- Housing for the drive and electronics of a robot gripper, and its mount to the arm. Datum: centre of the underside, Z up.
- Below: guide housing, 30 mm deep, with M2.5 screws coming up at (±21.7, ±8) and 2 mm dowels at (22, 12) and (-22, -12).
- Inside: flange 37 x 17 mm and 25 mm round, to z 4; motor 22 mm round, to z 53; encoder with its plugs to z 66.3.
- Circuit board 26.2 x 63 x 1.6 mm, upright from z 4, its outer face at x -18.
- Its sockets and plugs, z 62 to 68.2: on the inner face 4.3 mm high, out to y ±10.8; on the outer face 2.9 mm high, out to y ±4.5.
- Adapter plates, on all four sides: M3 at ±12 mm, z 19.5 and 49.5; 2.5 mm pins at ±12 mm, z 34.5.
- Cable at +X, z 57: square neck 9.5 mm; clamp 26.6 x 5 x 12 mm centred at x 16.7, on two M2 screws 22.4 mm apart.
- 4 mm light at -X, z 56.
- Cap on top, on four M2.5 screws at the same x and y as those below; its spigot, 38.9 x 26.9 mm, reaches 1.6 mm down into the body.
- 1,500 a year; no die-casting tools.

Almost everything inside runs straight up the body, so one constant section can do most of the work. A hollow 6063 extrusion, 50 x 30 mm and cut to 69 mm, takes about 104 m of profile a year and saves milling a deep cavity.

The wall is 1.6 mm, too thin for an M3 thread. Ribs and posts thicken it to 5.8 mm at the adapter's holes, so the threads are 4 mm deep. The posts also take the M2.5 screws at both ends. Two slots in the section hold the circuit board by its edges, with conical lead-ins at the top.

On each side one pin hole is round and the other is a 3.2 mm slot, so small errors in pin spacing don't jam the plate. The cable's opening is square to stop it twisting. Milling adds the clamp's seat and a 2 mm rebate that locates the cap. A shallow line pattern, 0.25 mm deep, marks the broad faces.

CAD program (CadQuery, mm):

```python
"""Body."""

import cadquery as cq

EDGE = 0.4  # chamfer of the upright edges
LEAD_IN = 0.3
M2 = 2
M25 = 2.5
M3 = 3
DOWEL, DOWEL_L = 2, 8
PIN_FREE = 2.02  # the m6 dowels are driven into H7 holes in the guide housing, and slip into their mates
DEPTH = 30
FRAME_SCREW = (21.7, 8)  # guide to body and cap to body
FRAME_DOWELS = ((22, 12), (-22, -12))
FRAME_THREAD = 6.5
BODY_W, BODY_H = 50, 69
HOLE_SPAN, HOLE_ROW, HOLE_PITCH = 24, 34.5, 15
MOUNT_THREAD, MOUNT_DOWEL, MOUNT_SLOT, MOUNT_DOWEL_DEPTH = 4, 2.5, 3.2, 3
LIGHT_D = 4
LIGHT_Z = 56
CABLE_Z = 57
WALL, RIB_W, RIB_DEPTH, POST_Y = 1.6, 4.8, 5.8, 5.8
CARD_Y, CARD_PLAY, CARD_MOUTH, CARD_MOUTH_Y = 12, 0.3, 3, 11.5  # slots for the drive board
TOP_ROOM, TOP_ROOM_DEPTH = (38, 24), 9
REBATE, REBATE_DEPTH, POCKET_R = (39, 27), 2, 2.5
RELIEF_DEPTH, LINE_W, LINE_R = 0.25, 0.6, 1.5
LINE = ((0, 50.4), (3, 50.4), (6.7, 46.7), (6.7, 8), (12.2, 2.5), (23.6, 2.5))
BRACKET = ((6.9, 65.4), (19, 65.4), (21.7, 62.7), (21.7, 32.7), (20, 31), (20, 62), (18.6, 63.4), (8.9, 63.4))
BRACKET_TIP = ((21.7, 31.4), (21.7, 29.5), (20, 27.8), (20, 29.7))
SLASH, SLASH_PITCH = ((2.9, 65.4), (3.8, 65.4), (5.8, 63.4), (4.9, 63.4)), 2
BOSS_NECK = 9.5
BOSS_NECK_R = 2.5
CLAMP_L = 26.6
CLAMP_W = 5
CLAMP_H = 6
CLAMP_PLAY = 0.1
CLAMP_SPAN, CLAMP_THREAD = 22.4, 4.7
BOARD_T = 1.6
BOARD_GAP = 1.2  # to the corner posts; the bridge loses 0.5 W at most, which the board's planes spread
POST_X = BODY_W / 2 - RIB_DEPTH
BOARD_BACK = BOARD_GAP - POST_X
BOARD_FRONT = BOARD_BACK + BOARD_T
CARD_MOUTHS = [(BOARD_FRONT - (BOARD_T + CARD_PLAY) / 2, way * CARD_MOUTH_Y) for way in (1, -1)]
CLAMP_X = POST_X - CLAMP_W / 2
CLAMP_SCREWS = [(CLAMP_X, way * CLAMP_SPAN / 2) for way in (1, -1)]


def corners(x, y):
    return [(x, y), (-x, y), (-x, -y), (x, -y)]


def mirrored(points):
    return [(-x, y) for x, y in reversed(points)]


def body_room_corners():
    """The rear half of the extrusion's hollow, as x, y and corner radius: post, card slot and rib on the light's side; on the cable's, rib and post are one, for the clamp's screw."""
    inner, rib_in, rib_out, rib_tip = DEPTH / 2 - WALL, (HOLE_SPAN - RIB_W) / 2, (HOLE_SPAN + RIB_W) / 2, DEPTH / 2 - RIB_DEPTH
    card_in, card_out = -BOARD_FRONT, -BOARD_BACK + CARD_PLAY
    rib, post = [(rib_in, inner, 1.2), (rib_in, rib_tip, 1.2)], [(POST_X, POST_Y, 1.5), (BODY_W / 2 - WALL, POST_Y, 0.8)]
    card = [(rib_out, rib_tip, 1.2), (rib_out, CARD_Y, 0.8), (card_in, CARD_Y, 0.4), (card_in, inner, 0.4), (card_out, inner, 0.4), (card_out, CARD_Y, 0.4), (POST_X, CARD_Y, 0.4)]
    return [(-x, y, r) for x, y, r in reversed(rib + card + post)] + rib + [(POST_X, rib_tip, 1.2)] + post


def body_room():
    half = body_room_corners()
    ring = half + [(x, -y, r) for x, y, r in reversed(half)]
    points = [(x, y) for x, y, _ in reversed(ring)]
    room = cq.Sketch().polygon(points + points[:1])
    for x, y, radius in ring:
        room = room.reset().vertices(cq.NearestToPointSelector((x, y, 0))).fillet(radius)
    return room.reset()


def rounded_rect(x, y, radius):
    return cq.Sketch().rect(x, y).vertices().fillet(radius).reset()


def sunk(outline):
    """A groove below the outline, with walls at 45 degrees."""
    floor = outline.offset2D(-RELIEF_DEPTH, "intersection")[0]
    return cq.Solid.makeLoft([outline, floor.moved(cq.Location((0, 0, -RELIEF_DEPTH)))], True)


def relief_pattern():
    """The line and the two slashed brackets that are sunk into each broad face."""
    line = cq.Wire.makePolygon([*mirrored(LINE[1:]), *LINE[1:]]).fillet(LINE_R)
    outlines = line.offset2D(LINE_W / 2)
    for outline in (BRACKET, BRACKET_TIP, SLASH, [(x + SLASH_PITCH, y) for x, y in SLASH]):
        outlines.append(cq.Wire.makePolygon(outline[::-1], close=True))
        outlines.append(cq.Wire.makePolygon(mirrored(outline)[::-1], close=True))
    return [sunk(outline) for outline in outlines]


def body_face(turn):
    """A side face of the body, x to the right and y up; turn 0 is the front, 270 has the light, 90 the cable."""
    reach = BODY_W / 2 if turn % 180 else DEPTH / 2
    return cq.Workplane("XZ").transformed(rotate=(0, turn, 0)).workplane(offset=reach)


room, pattern = body_room(), relief_pattern()
top = cq.Workplane("XY", origin=(0, 0, BODY_H))
bottom = cq.Workplane("XY").transformed(rotate=(180, 0, 0))

body = (
    cq.Workplane("XY")
    .box(BODY_W, DEPTH, BODY_H, centered=(True, True, False))
    .edges("|Z")
    .chamfer(EDGE)
    .copyWorkplane(cq.Workplane("XY"))
    .placeSketch(room)
    .cutBlind(BODY_H)
)
for size, depth in ((TOP_ROOM, TOP_ROOM_DEPTH), (REBATE, REBATE_DEPTH)):
    body = body.copyWorkplane(top).placeSketch(rounded_rect(*size, POCKET_R)).cutBlind(-depth)

mouth = cq.Solid.makeCone(0, CARD_MOUTH / 2, CARD_MOUTH / 2, cq.Vector(0, 0, -CARD_MOUTH / 2))
body = (
    body.copyWorkplane(cq.Workplane("XY", origin=(0, 0, BODY_H - REBATE_DEPTH)))
    .pushPoints(CARD_MOUTHS)
    .cutEach(lambda loc: mouth.moved(loc), True)
)

seat = cq.Workplane("XY", origin=(0, 0, CABLE_Z - CLAMP_H))  # seat of the cable clamp
body = (
    body.copyWorkplane(seat)
    .pushPoints([(CLAMP_X, 0)])
    .slot2D(CLAMP_L + 2 * CLAMP_PLAY, CLAMP_W + 2 * CLAMP_PLAY, 90)
    .cutBlind(BODY_H)
)
body = body.copyWorkplane(seat).pushPoints(CLAMP_SCREWS).hole(M2, CLAMP_THREAD)

for turn in (0, 90, 180, 270):  # the rear and cable faces repeat the pattern
    face = body_face(turn)
    body = (
        body.copyWorkplane(face)
        .center(0, HOLE_ROW)
        .rarray(HOLE_SPAN, 2 * HOLE_PITCH, 2, 2)
        .cskHole(M3, M3 + 0.2, 90, MOUNT_THREAD)
    )
    body = (
        body.copyWorkplane(face)
        .pushPoints([(HOLE_SPAN / 2, HOLE_ROW)])
        .cskHole(MOUNT_DOWEL, MOUNT_DOWEL + 2 * LEAD_IN, 90, MOUNT_DOWEL_DEPTH + 1)
    )
    body = (
        body.copyWorkplane(face)
        .center(-HOLE_SPAN / 2, HOLE_ROW)
        .slot2D(MOUNT_SLOT, MOUNT_DOWEL)
        .cutBlind(-MOUNT_DOWEL_DEPTH)
    )
    body = (
        body.copyWorkplane(face)
        .center(-HOLE_SPAN / 2, HOLE_ROW)
        .slot2D(MOUNT_SLOT + 2 * LEAD_IN, MOUNT_DOWEL + 2 * LEAD_IN)
        .cutBlind(-LEAD_IN, taper=45)
    )

for turn in (0, 180):
    place = body_face(turn).plane.location
    for groove in pattern:
        body = body.cut(cq.Workplane(obj=groove.moved(place)))

body = body.copyWorkplane(body_face(270)).pushPoints([(0, LIGHT_Z)]).hole(LIGHT_D, WALL + 1)

for grow, depth, taper in ((0, WALL + 0.5, 0), (LEAD_IN, LEAD_IN, 45)):  # square, so that the cable can't twist
    neck = rounded_rect(BOSS_NECK + 2 * grow, BOSS_NECK + 2 * grow, BOSS_NECK_R + grow)
    body = body.copyWorkplane(body_face(90)).center(0, CABLE_Z).placeSketch(neck).cutBlind(-depth, taper=taper)

for end in (top, bottom):
    body = body.copyWorkplane(end).pushPoints(corners(*FRAME_SCREW)).hole(M25, FRAME_THREAD)
body = (
    body.copyWorkplane(bottom)
    .pushPoints([(x, -y) for x, y in FRAME_DOWELS])
    .cskHole(PIN_FREE, DOWEL + 2 * LEAD_IN, 90, DOWEL_L / 2 + 0.5)
)

result = body
```
